A robot's tool flange carries a status light round its neck. Design the translucent ring that covers it. Heights count from the shoulder at the arm's end of the neck.

- Neck: 90 mm in diameter and 20 mm long. The shoulder is 100 mm across. At the tool's end the neck steps down to 63 mm, so the ring can come on from there.
- Two M8 sockets stick out of the neck at 0° and 180°, centred at height 8. Their hexagons are 10 mm across flats, and they are tightened before the ring goes on.
- The light's two 1 mm leads leave a 3 mm hole at 90°, height 8.
- LED strip: 4 mm wide, 1 mm thick, self-adhesive.
- The ring is glued on for good, must stay within the shoulder's diameter, and sees splashes.
- 60 pieces a year.

The sockets are already in place, so a ring with round holes could never be fitted. I give it two notches, 13 mm wide, that are open toward the shoulder and end in a half circle round each socket. The ring slides on from the tool's end, and the notches clear the hexagons, which are 11.5 mm across corners.

It is 98 mm outside, 1 mm inside the shoulder's edge, and 20 mm high to cover the neck. A bore of 90.3 mm leaves a thin gap for glue. A recess inside, 94.3 mm across, takes the LED strip and leaves 1.85 mm of wall for the light to pass. The lip below the recess, 5 mm high, seats the ring on the neck; the thin one above only closes the recess. A channel 4 mm wide through the lower lip lets it pass over the leads on the way in.

An undercut recess and open notches are easy to print, and translucent resin spreads the light.

Splashes need more than glue in the bore. The notches open into the recess, with gaps of 0.7 to 1.5 mm beside each hexagon and 2 to 3 mm on the shoulder's side of it, and left open they would let water reach the strip and the lead hole. The channel through the lower lip would let water in from under the ring too: it stands 1.35 mm off the neck, too far for the glue in the bore's thin gap. So glue goes all round on the shoulder and on the neck's first 5 mm before the ring slides on, which shuts the channel, and a bead of it round the upper lip afterwards. Each notch is then filled round its socket with neutral-cure silicone, from the neck out to the ring's outside.

The upper lip is 1.2 mm thick. The ring's other edges have a 1 mm chamfer, but at the bore that would leave only 0.2 mm of this lip, which chips easily. Its edge there has a 0.3 mm chamfer, which leaves 0.9 mm.

The model, in CadQuery:

```python
"""Flange light ring. Its notches are open, so that it slides on after the sockets are tightened, and are then filled with silicone. The shoulder lies at z = 24, and z runs toward the tool."""

import cadquery as cq

# tool flange
NECK = 90
LIGHT = 98
LIGHT_FROM = 24
LIGHT_TO = 44
NOTCH = 13
Z_SOCKET = 32

# LED strip
STRIP_D = 94.3
STRIP_WIDE = 4
STRIP_FROM = 29
STRIP_TO = 42.8

EDGE = 1
LIP_EDGE = 0.3  # the thin upper lip has a smaller chamfer at the bore

bore = (NECK + 0.3) / 2
outside = LIGHT / 2
recess = STRIP_D / 2

ring = (
    cq.Workplane("XZ")
    .polyline(
        [
            (bore + EDGE, LIGHT_FROM),
            (outside - EDGE, LIGHT_FROM),
            (outside, LIGHT_FROM + EDGE),
            (outside, LIGHT_TO - EDGE),
            (outside - EDGE, LIGHT_TO),
            (bore + LIP_EDGE, LIGHT_TO),
            (bore, LIGHT_TO - LIP_EDGE),
            (bore, STRIP_TO),
            (recess, STRIP_TO),
            (recess, STRIP_FROM),
            (bore, STRIP_FROM),
            (bore, LIGHT_FROM + EDGE),
        ]
    )
    .close()
    .revolve(360, (0, 0, 0), (0, 1, 0))
)

notches = (
    cq.Workplane("YZ", origin=(0, 0, LIGHT_FROM))
    .slot2D(2 * (Z_SOCKET - LIGHT_FROM) + NOTCH, NOTCH, 90)
    .extrude(LIGHT, both=True)
)

# passes over the light's lead
lead = cq.Workplane("XY").box(STRIP_WIDE, recess - 0.8, STRIP_FROM, centered=(True, False, False))

result = ring.cut(notches).cut(lead)
```
